The inner half of a toy puppy's right hind leg hangs the leg in the body and takes the kick, up to 0.22 N m, and a jolt of about 0.5 N m when the kick is stopped with the feet free, from a pointed 6 mm steel hexagon on the hip axis that ends 32 mm from the toy's mid-plane. With the hip as datum (mm forward, up), the body has a 10.6 mm bore whose outer face lies 23.4 mm from the mid-plane, and a 5.6 mm wide arc slot at 11.5 mm radius, its centre line from -13° to -42°, through a 1.7 mm wall; the leg's outer half joins at 28 mm, and between the halves sit a toe wheel on a 2 mm pin at (9.6, -29.15), its 7 mm ratchet hub starting at 26.5 mm, and two pawls, each 1.6 mm thick with a 2.75 mm bore, at (0.8, -28.8). The leg kicks 1.8 times a second, the wheel may be pulled sideways with 70 N, and 100,000 a year are needed.

One moulding does the work of hinge, coupling and ratchet frame. It is a shallow ABS dish, 4 mm deep, injection moulded with everything in the direction of draw.

A 10.35 mm stub turns in the body's bore, and a 13 mm collar behind it leaves 0.15 mm of end play. The hexagonal socket narrows from 6.1 to 5.9 mm, so it slides on easily and grips in its deeper half without lash. A six-sided funnel at the mouth turns the leg into line first.

The stop peg runs in the slot and ends 0.15 mm beyond the wall's inner face. A washer-head screw in it therefore retains the leg without clamping it.

Inside stand a 2.6 mm post for the pawls and a 1.6 mm pin that limits their lift. The wheel's pin sits only 1.3 mm deep here, so one of the four screw wells is 9 mm from it, to hold the toe shut.

The model, in build123d:

```python
"""Right hind cover, drawn with the leg cocked. x runs forward, y up from the floor, z outward from the toy's mid-plane; the hip is at x 46.5, y 35.4."""

import math
from functools import cache
from build123d import *

WALL = 1.7
THIN = 1.5
DRAFT, PIN_DRAFT = 1, 0.6
FAR = 45  # beyond every skin
HIP_FLOOR = 23.4
LEG_SEAM, COVER_FACE = 28, 24  # hind leg: where shell and cover meet, and the cover's flat face
THIGH_RIM = [(36, 10.5, 2.2), (47, 15, 2.2), (58, 24, 2.3), (64.7, 34, 2.3), (63, 44, 2.3), (58, 49.2, 2.2), (51, 51.4, 2.1), (41, 50, 2.1), (30.2, 42.8, 2.1), (23.6, 33, 2.1), (22.3, 24, 2.2), (26, 14.7, 2.2)]
FOOT_RIM = [(40, 19.2, 3), (28, 18, 3), (22, 13.8, 3.2), (21, 9, 3.4), (26.5, 4.7, 3.8), (37, 2.2, 4), (48, 0.5, 4), (57.6, 1.3, 4), (61.1, 7, 4), (59.2, 14, 3.6), (52, 18, 2.8)]
ANKLE_BLEND = 2.5
WELL_D, WELL_BOSS_D, SEAT = 4.05, 6.2, 2.4
PILOT_D = 1.6
CLEAR_D = 2.3
SPIGOT_D = 3.5
SPIGOT_H = 0.9
WASHER_SCREW_L = 6
WASHER_PILOT_D = 2.05
HIND_SCREWS = [(55, 42), (31, 29), (33, 10), (51.6, 14.1)]
HIP = (46.5, 35.4)
HIP_STUB_D, HIP_STUB_END, HIP_HUB_END = 10.4, 20.6, 34
ROCK_HALF = 32
HEX, HEX_FIT, FUNNEL_L, FUNNEL_ANGLE = 6, 0.1, 2.4, 16  # the steel hexagon is pushed tight into the tapered socket, whose floor sets the leg's end play; a six-sided funnel turns the leg into line
STOP_PEG_D = 5.2
HIP_PEG = (11.5, -15)
END_PLAY = 0.15
WHEEL_D, WHEEL_X, TYRE = 12.5, 56.1, (29.9, 34)
WHEEL_AT = (WHEEL_X, WHEEL_D / 2)
RATCHET_TIP = 3.5
RATCHET_FROM = 26.5
PAWL_AT = (47.3, 6.6)
PAWL_T = 1.6
PAWL_GAP = 0.05
PAWL_LIFT = 9
PAWL_PIN_D = 2.6
PAWL_HUB_D = 5.2
PAWL_BOB, PAWL_BOB_R, PAWL_STOP_D = (4.2, 94), 2, 1.6  # radius and way from the pivot
PIN_D = 2
WHEEL_PIN_FROM = 25.1
HEEL_X = 27.8
HEEL_T = 1.8
HEEL_WAY = 82


def polar(r, angle, at=(0, 0)):
    return at[0] + r * math.cos(math.radians(angle)), at[1] + r * math.sin(math.radians(angle))


def lean(height, draft=DRAFT):
    return abs(height) * math.tan(math.radians(draft))


def pin(at, tip, root, d, draft=PIN_DRAFT):
    """A boss or a cored hole along z: d across at its tip, wider by the draft at its root."""
    place, length = Plane((*at, tip), x_dir=(1, 0, 0), z_dir=(0, 0, root - tip)), abs(root - tip)
    return Solid.make_cone(d / 2, d / 2 + lean(length, draft), length, place) if draft else Solid.make_cylinder(d / 2, length, place)


def taper(a, b):
    """The flat-faced solid between two polygons."""
    sides = [(a[k - 1], a[k], b[k], b[k - 1]) for k in range(len(a))]
    return Solid(Shell([Face(Wire.make_polygon(points)) for points in (a, b, *sides)]))


def ring(points):
    """The smooth closed curve through the points, in two halves."""
    half = len(points) // 2
    way = lambda k: ((points[k + 1] - points[k - 1]) * 8 - (points[k + 2] - points[k - 2])) / 12
    return Wire([Edge.make_spline((points * 2)[k:k + half + 1], [way(k), way(half - k)], parameters=list(range(half + 1)), scale=False) for k in (0, half)])


def loop(rim, inset=0, count=48):
    """Points at even steps round the smooth outline through rim, moved in by inset."""
    curve = Edge.make_spline([Vector(*row) for row in rim], periodic=True)
    steps = [k / count for k in range(count)]
    return [curve @ s + Vector(-(curve % s).Y, (curve % s).X).normalized() * inset for s in steps]


def outline(rim, z, inset=0):
    return ring([Vector(p.X, p.Y, z) for p in loop(rim, inset)])


def plate(rim, tip, root, inset=0, draft=DRAFT):
    """The outline from tip to root, moved in by inset at its tip."""
    return Solid.make_loft([outline(rim, tip, inset), outline(rim, root, inset - lean(root - tip, draft))], ruled=True)


def well(at, way, seam=0):
    """Well, clearance hole and spigot seat of a screw whose head lies toward way."""
    return [pin(at, seam + way * SEAT, seam + way * FAR, WELL_D, 0.5), pin(at, seam, seam + way * 2 * SEAT, CLEAR_D, 0),
            pin(at, seam + way * (SPIGOT_H + 0.1), seam - way, SPIGOT_D + 0.12, 3)]


def pilot(at, way, seat, length, d=PILOT_D):
    """The cored hole for a screw of that length whose head bears at seat."""
    return pin(at, seat - way * (length + 0.7), seat + way, d - 0.15)


HIP_PEG_AT = polar(*HIP_PEG, HIP)
PAWL_LEVELS = (RATCHET_FROM, RATCHET_FROM + PAWL_T + PAWL_GAP)
HIP_PEG_END = HIP_FLOOR - WALL - END_PLAY


def heel_peg(wide):
    """A slanted blade with a round tip, on one side of the seam."""
    tip = (HEEL_X, HEEL_T / 2)
    with BuildPart() as peg:
        with BuildSketch(Plane.XY.offset(LEG_SEAM)):
            SlotCenterPoint(polar(2.2, HEEL_WAY, tip), tip, HEEL_T)
        extrude(amount=wide, taper=DRAFT)
    return peg.part


def hexagon(at, tip, root, across, draft=0):
    return taper(*([(*polar((across + 2 * lean(z - tip, draft)) / math.sqrt(3), 60 * k, at), z) for k in range(6)] for z in (tip, root)))


@cache
def make_right_hind_cover():
    """A shallow dish with the hip's stub and peg on it; its hub is keyed on the steel hexagon, and it holds ratchet and pawls."""
    deep, floor, pawl_stop, pawls_top = LEG_SEAM - COVER_FACE, COVER_FACE + WALL, PAWL_BOB[1] + PAWL_LIFT, PAWL_LEVELS[1] + PAWL_T
    upright = lambda edge: abs((edge @ 0).Z - (edge @ 1).Z) > 1
    toe = taper(*([(*p, z) for p in (WHEEL_AT, *(polar(WHEEL_D, way, WHEEL_AT) for way in (-125, -70, -10, 51)))] for z in (COVER_FACE, FAR)))
    with BuildPart() as room:
        add([plate(rim, floor, LEG_SEAM + 1, THIN + 0.4, 3) for rim in (THIGH_RIM, FOOT_RIM)])
        fillet(room.edges(Select.NEW).filter_by(upright), THIN)
        add([toe, *(pin(at, LEG_SEAM + 2, COVER_FACE, WELL_BOSS_D) for at in HIND_SCREWS), pin(PAWL_AT, RATCHET_FROM - 0.1, COVER_FACE, PAWL_HUB_D - 1), pin(WHEEL_AT, RATCHET_FROM - 0.1, COVER_FACE, 2 * RATCHET_TIP + 1)], mode=Mode.SUBTRACT)
    with BuildPart() as cover:
        for rim in (THIGH_RIM, FOOT_RIM):  # their edges are rounded
            add(Solid.make_loft([outline(rim, LEG_SEAM - deep * share, inset) for share, inset in ((0, 0), (0.3, 0.12), (0.58, 0.5), (0.82, 1.2), (1, 2.3))]))
        fillet(cover.edges(Select.NEW).filter_by(upright), ANKLE_BLEND)
        add([pin(HIP, HIP_FLOOR + END_PLAY, floor, HIP_STUB_D + 2.6), pin(HIP, HIP_STUB_END, floor, HIP_STUB_D - 0.05), pin(HIP_PEG_AT, HIP_PEG_END, floor, STOP_PEG_D - 0.04), heel_peg(-1)])
        chamfer(cover.edges().group_by(Axis.Z)[0], 0.3)
        add(room.part, mode=Mode.SUBTRACT)
        add(plate(FOOT_RIM, pawls_top, LEG_SEAM, 0.1) & toe)  # shuts the wheel's slot beside the tyre
        add([pin(HIP, HIP_HUB_END, floor - 0.5, HIP_STUB_D, DRAFT), pin(HIP_PEG_AT, HIP_PEG_END + WASHER_SCREW_L + 2, floor - 0.5, STOP_PEG_D), pin(PAWL_AT, pawls_top + 2, floor, PAWL_PIN_D - 0.06),
             pin(polar(PAWL_BOB_R + PAWL_STOP_D / 2 + 0.04, pawl_stop + 90, polar(PAWL_BOB[0], pawl_stop, PAWL_AT)), pawls_top, floor - 0.5, PAWL_STOP_D)])
        add([hexagon(HIP, ROCK_HALF, HIP_STUB_END, HEX - HEX_FIT, 0.5), hexagon(HIP, HIP_STUB_END + FUNNEL_L, HIP_STUB_END - 0.1, HEX, FUNNEL_ANGLE)], mode=Mode.SUBTRACT)
        add([pilot(HIP_PEG_AT, -1, HIP_PEG_END, WASHER_SCREW_L, WASHER_PILOT_D), pin(WHEEL_AT, RATCHET_FROM - 0.1, TYRE[0], 2 * RATCHET_TIP + 0.4),
             pin(WHEEL_AT, WHEEL_PIN_FROM - 0.1, LEG_SEAM, PIN_D + 0.08, 0), *(s for at in HIND_SCREWS for s in well(at, -1, LEG_SEAM))], mode=Mode.SUBTRACT)
    return cover.part


result = make_right_hind_cover()
```
